Needed: the closing disc of a high-vacuum valve, 3,000 a year. Shut, it rests on a flat steel seat that runs from Ø22.7 to Ø32.4; take that plane as zero. It carries an O-ring of 23 × 3.5 mm, which must stay in place when the valve opens, trap no gas, and be safe from crushing when a forced handle brings 3.1 kN. At 5.9 mm above zero, a bellows of Ø32 outside and Ø19 inside, with 0.1 mm walls, is welded on. Inside the bellows a slider ends at about the same height. It pushes and lifts by an M8 thread tapped 14 mm deep, which is backed off up to a quarter turn from tight; lifting takes under 80 N. The disc travels 15 mm in a Ø39 bore and is baked to 150 °C.

Metal must stop the travel before the ring is overloaded. The groove is 2.7 mm deep, so the 3.5 mm cord is squeezed 23% when the disc's face lands. The disc is Ø35, which leaves 2 mm to the bore all round.

A 60° dovetail holds the ring. Its mouth is 3.2 mm, narrower than the cord, and its lips are rounded to 0.25 mm so that they do not cut the rubber. At one place the mouth widens to Ø6.2. The cutter enters there, and the opening vents the groove on both sides of the ring. R2 blends lead back to the normal mouth.

On the back, a 0.4 mm lip with a groove behind it lets the thin bellows be welded without losing heat into the disc. An M8 stud 12 mm long lifts. Backed off to line up the screw holes, it takes the closing thrust too: 3.1 kN on its Ø6.3 neck is 99 MPa.

It is 304, turned and threaded, with the groove milled and its floor polished along the ring.

The part in FreeCAD (millimetres):

```python
"""Poppet."""

import math

import FreeCAD as App
import Part
from FreeCAD import Vector

EDGE = 0.3
SLIP = 0.1  # margin for picking the mouth's edges to round
SEAT_RING, SEAT_CORD = 23, 3.5
DOVETAIL_W, DOVETAIL, DOVETAIL_ANGLE, MOUTH_W, MOUTH_R = 6, 2.7, 60, 3.2, 0.25
ENTRY_D, ENTRY_R = 6.2, 2
SEAL_R = (SEAT_RING + SEAT_CORD) / 2
POPPET_D, POPPET_T, FACE_RECESS_D = 35, 4.5, 18
STUD_D = 8
STUD_L = 12
STUD_NECK_D = 6.3
STUD_NECK = 2
BELLOWS_D = 32
LIP_T, RELIEF = 0.4, 1  # weld lip, and the groove behind it
LIP, RELIEF_D = LIP_T + RELIEF, BELLOWS_D - 2 * RELIEF
POPPET_BACK = POPPET_T + LIP


def turned(*points):
    """A solid of revolution round the Z axis, from (radius, height) points."""
    pts = [Vector(r, 0, z) for r, z in points]
    face = Part.Face(Part.makePolygon(pts + pts[:1]))
    return face.revolve(Vector(0, 0, 0), Vector(0, 0, 1), 360)


def mouth_side(side):
    """The area within the mouth's outer (side = 1) or inner (side = -1) outline."""
    r = SEAL_R + side * MOUTH_W / 2
    entry = Vector(SEAL_R, 0, 0)

    # centre of the blend between the ring's circle and the entry's
    from_axis = r + side * ENTRY_R
    from_entry = ENTRY_D / 2 + ENTRY_R
    x = (from_axis**2 + SEAL_R**2 - from_entry**2) / (2 * SEAL_R)
    centre = Vector(x, math.sqrt(from_axis**2 - x**2), 0)

    a = centre * (r / from_axis)
    b = entry + (centre - entry) * (ENTRY_D / 2 / from_entry)
    m = centre + ((a + b) * 0.5 - centre).normalize() * ENTRY_R
    a2, b2, m2 = [Vector(p.x, -p.y, 0) for p in (a, b, m)]
    arcs = [
        Part.Arc(a, Vector(-r, 0, 0), a2),
        Part.Arc(a2, m2, b2),
        Part.Arc(b2, Vector(SEAL_R + side * ENTRY_D / 2, 0, 0), b),
        Part.Arc(b, m, a),
    ]
    return Part.Face(Part.Wire([arc.toShape() for arc in arcs]))


def groove_mouth():
    """The opening of the seat ring's groove; a blended widening lets the cutter in and vents both sides of the ring."""
    depth = Vector(0, 0, DOVETAIL)
    return mouth_side(1).extrude(depth).cut(mouth_side(-1).extrude(depth))


top = POPPET_BACK + STUD_L
stud_chamfer = (STUD_D - STUD_NECK_D) / 2
poppet = turned(
    (0, DOVETAIL),
    (FACE_RECESS_D / 2, DOVETAIL),
    (FACE_RECESS_D / 2, 0),
    (POPPET_D / 2 - EDGE, 0),
    (POPPET_D / 2, EDGE),
    (POPPET_D / 2, POPPET_T),
    (RELIEF_D / 2, POPPET_T),
    (RELIEF_D / 2, POPPET_T + RELIEF),
    (BELLOWS_D / 2, POPPET_T + RELIEF),  # weld lip
    (BELLOWS_D / 2, POPPET_BACK),
    (STUD_NECK_D / 2, POPPET_BACK),
    (STUD_NECK_D / 2, POPPET_BACK + STUD_NECK),
    (STUD_D / 2, POPPET_BACK + STUD_NECK),
    (STUD_D / 2, top - stud_chamfer),
    (STUD_D / 2 - stud_chamfer, top),
    (0, top),
)

poppet = poppet.cut(groove_mouth())
poppet = poppet.makeFillet(MOUTH_R, [
    e for e in poppet.Edges
    if abs(e.CenterOfMass.z) < 1e-4
    and abs(e.Vertexes[0].Point.Length - SEAL_R) < ENTRY_D / 2 + SLIP
])

# dovetail: its rounded lips stand closer than the O-ring's cord is thick
wide = DOVETAIL_W / 2
narrow = wide - DOVETAIL / math.tan(math.radians(DOVETAIL_ANGLE))
dovetail = turned(
    (SEAL_R - narrow, 0),
    (SEAL_R + narrow, 0),
    (SEAL_R + wide, DOVETAIL),
    (SEAL_R - wide, DOVETAIL),
)

result = poppet.cut(dovetail).removeSplitter()
Part.show(result)
```
